- Passes the drive for a robot's tool axis between two equal gears inside the wrist.
- Both neighbours have 29 teeth, module 1.5, 20° pressure angle and 12 mm face width. Their axes lie 43.5 mm to either side of the idler's, all three in line.
- It turns on a fixed 12 mm pin with 14 mm between the pin's shoulder and its circlip. The neighbours' teeth are centred on that space.
- Two ball bearings, 12 × 24 × 6 mm, are already used elsewhere in this wrist and should serve here.
- Peak torque 8.8 N m, up to 4,800 rpm, both directions, in grease.
- Backlash of about 0.06 mm in each mesh.
- Yearly need: 1,000.

The centres leave no choice of ratio: 43.5 mm at module 1.5 means 29 teeth again. The peak tooth force is 8.8 / 0.02175 = 405 N. Each tooth is pushed on one flank by the driver and on the other by the driven gear, so its root bends both ways in every turn. That calls for a tough core under a hard skin, and I take 16MnCr5, hobbed and case-hardened.

The two mesh forces add up on the pin, to 810 N, or 405 N for each bearing. The gear is 14 mm wide, as long as the space on the pin, and overlaps its neighbours by 1 mm at each side.

A 24 mm seat, 6 mm deep, is ground into each end. A rib 2 mm wide with a 21 mm bore stays between them as a shoulder for both outer rings. These rings turn with the gear while the load stands still, so a loose one creeps and wears its seat. A K6 seat, 23.989 to 24.002 mm, can by itself leave a ring of 23.991 mm loose by 0.011 mm, so I have both outer rings bonded in with retaining compound, which fills that gap. Seats and rings are degreased first, the compound is kept off the balls, and it cures before any grease goes in. Heat that frees a bonded ring would also soften the teeth, so gear and bearings are replaced together. Under the tooth roots 7.9 mm of metal remains. The flanks are honed after hardening to bring the backlash in.

The part in CadQuery (millimetres):

```python
"""Idler."""

import math
import cadquery as cq

SNUG = 0.005  # a ball bearing on a k5 journal or in a K6 seat
BACKLASH = 0.03  # off each finished tooth, once its hardened flanks are honed

module, teeth, width = 1.5, 29, 14
tip_r = module * (teeth + 2) / 2
seat_r = (24 - SNUG) / 2  # both outer rings are bonded in with retaining compound
shoulder_r = 21 / 2
edge = 0.5


def polar(radius, angle):
    return radius * math.cos(math.radians(angle)), radius * math.sin(math.radians(angle))


def flank(module, teeth, backlash, past):
    """(radius, half the tooth's angle) up a 20 degree involute, from the root to a little past the tip."""
    pitch, pressure = module * teeth / 2, math.radians(20)
    base, root = pitch * math.cos(pressure), pitch - 1.25 * module
    involute = lambda angle: math.tan(angle) - angle
    half = (math.pi * module / 2 - backlash) / (2 * pitch) + involute(pressure)
    return [(r, half - involute(math.acos(min(base / r, 1)))) for r in (root + (2.25 * module + past) * k / 5 for k in range(6))]


def toothed(side, teeth):
    """The outline of a wheel from one flank; the first tooth lies on x."""
    wheel = cq.Workplane("XY")
    for k in range(teeth):
        middle = 360 * k / teeth
        rising, falling = ([polar(r, middle + way * math.degrees(half)) for r, half in side] for way in (-1, 1))
        following = polar(side[0][0], middle + 360 / teeth - math.degrees(side[0][1]))
        wheel = (
            wheel.spline(rising)
            .threePointArc(polar(side[-1][0], middle), falling[-1])
            .spline(falling[::-1])
            .lineTo(*following)
        )
    return wheel.close()


# A turned blank with a bearing seat at each end and a shoulder between them
blank = (
    cq.Workplane("XZ")
    .polyline([
        (tip_r - edge, 0),
        (tip_r, edge),
        (tip_r, width - edge),
        (tip_r - edge, width),
        (seat_r + edge, width),
        (seat_r, width - edge),
        (seat_r, 8),
        (shoulder_r + edge, 8),
        (shoulder_r, 8 - edge),
        (shoulder_r, 6 + edge),
        (shoulder_r + edge, 6),
        (seat_r, 6),
        (seat_r, edge),
        (seat_r + edge, 0),
    ])
    .close()
    .revolve(360, (0, 0, 0), (0, 1, 0))
)

wheel = toothed(flank(module, teeth, BACKLASH, 0.05), teeth).extrude(width)

result = blank.intersect(wheel)
```
